Drive wheel for an indoor transport robot; 200 are needed a year, and they are in full view.

Take the face of the hub shaft's flange as datum. The flange is 72 across, with six M8 threads on a 54 circle, an M8 thread in its centre, and a pilot 20 across that stands 4.5 proud. The tyre is solid rubber on a steel band, 70 wide with a bore of 304.7, and is pressed on. Its middle plane lies 21 inboard of the flange's face. The tyre must not creep outward off the wheel.

A fixed bearing housing, 70 across, reaches to within 18 of the flange's face from inboard, and its own flange further in is 124 across. Nothing may stand more than 25 outboard of the datum.

In the worst case the wheel carries 1,730 N and a driving torque of 100 N m.

A 312 mm wheel turned from solid would waste most of the metal, and 200 a year don't pay for a steel die. A sand casting in A356 suits the number. Its inside stays as cast, with 2 mm of draft over the barrel's depth, and everything else is machined.

The tyre's seat is 305, so the band sits 0.3 tight. A lip 3.5 high and 6 wide on the outboard side stops it, and a lead-in on the other side lets it start straight.

The disc is 8 thick and grows to a boss 120 across, which bears on the whole flange. Where the screws sit, it is 12 thick. At 100 N m each of the six screws answers for 100 / 0.027 / 6 = 620 N, which clamping covers easily. A bore of 20 centres the wheel, and countersunk heads sit in a recess. Three fields, milled 3 deep between broad spokes, leave 5 mm of disc.

The part in build123d (millimetres):

```python
"""Wheel. z runs outboard along the axle from the outer face of the robot's side plate, so the datum, the flange's face, is at z = 96."""

import math
from build123d import *

CLEAR = {3: 3.4, 4: 4.5, 5: 5.5, 6: 6.6, 8: 9, 10: 11}
SUNK = 2.24  # ISO 10642 head over thread diameter
LEAD_IN = 0.5
HALF = 177  # centre to the inside of a side plate
PLATE = 5
SIDE_X = HALF + PLATE
TRACK = 514
WHEEL_MID = TRACK / 2 - SIDE_X
RIM_R, RIM_W, LIP_T = 156, 82, 6
SEAT_R = 152.5
BARREL_R, MOUTH_R = 145, 147
DISC_BACK, DISC_FACE, HUB_FACE, RECESS_FLOOR = 105, 113, 96, 108
RECESS_R, FACE_R, BOSS_R = 52, 148, 60
FIELD_IN, FIELD_OUT, FIELD_DEPTH, FIELD_CORNER, SPOKE_W, SPOKES = 70, 144, 3, 4.5, 94, 3
WHEEL_PCD = 54
WHEEL_SCREWS = 6
PILOT_D, PILOT_L = 20, 5


def cos(a):
    return math.cos(math.radians(a))


def sin(a):
    return math.sin(math.radians(a))


def ring(d, count, start=0):
    return [(d / 2 * cos(start + k * 360 / count), d / 2 * sin(start + k * 360 / count)) for k in range(count)]


CUT = Mode.SUBTRACT


def outline(*corners):
    """A polygon; a third number rounds that corner."""
    if sum(a[0] * b[1] - a[1] * b[0] for a, b in zip(corners, corners[1:] + corners[:1])) < 0:
        corners = corners[::-1]
    with BuildSketch(mode=Mode.PRIVATE) as shape:
        Polygon(*[c[:2] for c in corners], align=None)
        for c in corners:
            if len(c) > 2 and c[2]:
                fillet(shape.vertices().sort_by_distance((c[0], c[1], 0))[0], c[2])
    return shape.sketch


def countersunk(places, d, depth):
    with Locations(*places):
        CounterSinkHole(CLEAR[d] / 2, SUNK * d / 2, depth, 90)


def turned(section):
    """Revolves (radius, z) corners about z."""
    revolve(Plane.XZ * outline(*section), Axis.Z)


RIM_IN, RIM_OUT = WHEEL_MID - RIM_W / 2, WHEEL_MID + RIM_W / 2


def tyre_bed():
    """The tyre's seat, from its lead-in to the lip that it is pressed against."""
    return [(SEAT_R - 1, RIM_IN), (SEAT_R, RIM_IN + 3), (SEAT_R, RIM_OUT - LIP_T), (RIM_R, RIM_OUT - LIP_T)]


def pilot_bore():
    return [(PILOT_D / 2 + LEAD_IN, HUB_FACE), (PILOT_D / 2, HUB_FACE + LEAD_IN), (PILOT_D / 2, HUB_FACE + PILOT_L)]


def wheel_face():
    return [(RIM_R, RIM_OUT - 1), (RIM_R - 1, RIM_OUT), (FACE_R + 1, RIM_OUT), (FACE_R - 2, DISC_FACE), (RECESS_R + 1, DISC_FACE), (RECESS_R - 1, RECESS_FLOOR), (0, RECESS_FLOOR)]


def wheel_inside():
    # As cast, with draft
    return [(BOSS_R, HUB_FACE), (BOSS_R + 25, DISC_BACK, 20), (BARREL_R, DISC_BACK, 8), (MOUTH_R, RIM_IN)]


def wheel_field():
    """One of the sunk fields between the spokes, about +x."""
    with BuildSketch(mode=Mode.PRIVATE) as field:
        Circle(FIELD_OUT)
        Circle(FIELD_IN, mode=CUT)
        apex = SPOKE_W / 2 / sin(180 / SPOKES)
        Polygon((apex, 0), (apex + 300 * cos(180 / SPOKES), -300 * sin(180 / SPOKES)), (apex + 300 * cos(180 / SPOKES), 300 * sin(180 / SPOKES)), align=None, mode=Mode.INTERSECT)
        fillet(field.vertices().filter_by(lambda v: abs(v.Y) > 1), FIELD_CORNER)
    return field.sketch


with BuildPart() as wheel:
    turned([(0, HUB_FACE + PILOT_L), *pilot_bore()[::-1], *wheel_inside(), *tyre_bed(), *wheel_face()])
    with BuildSketch(Plane.XY.offset(DISC_FACE)):
        with PolarLocations(0, SPOKES):
            add(wheel_field())
    extrude(amount=-FIELD_DEPTH, mode=CUT)
    countersunk([Pos(x, y, RECESS_FLOOR) for x, y in ((0, 0), *ring(WHEEL_PCD, WHEEL_SCREWS))], 8, RECESS_FLOOR - HUB_FACE)

result = wheel.part
```
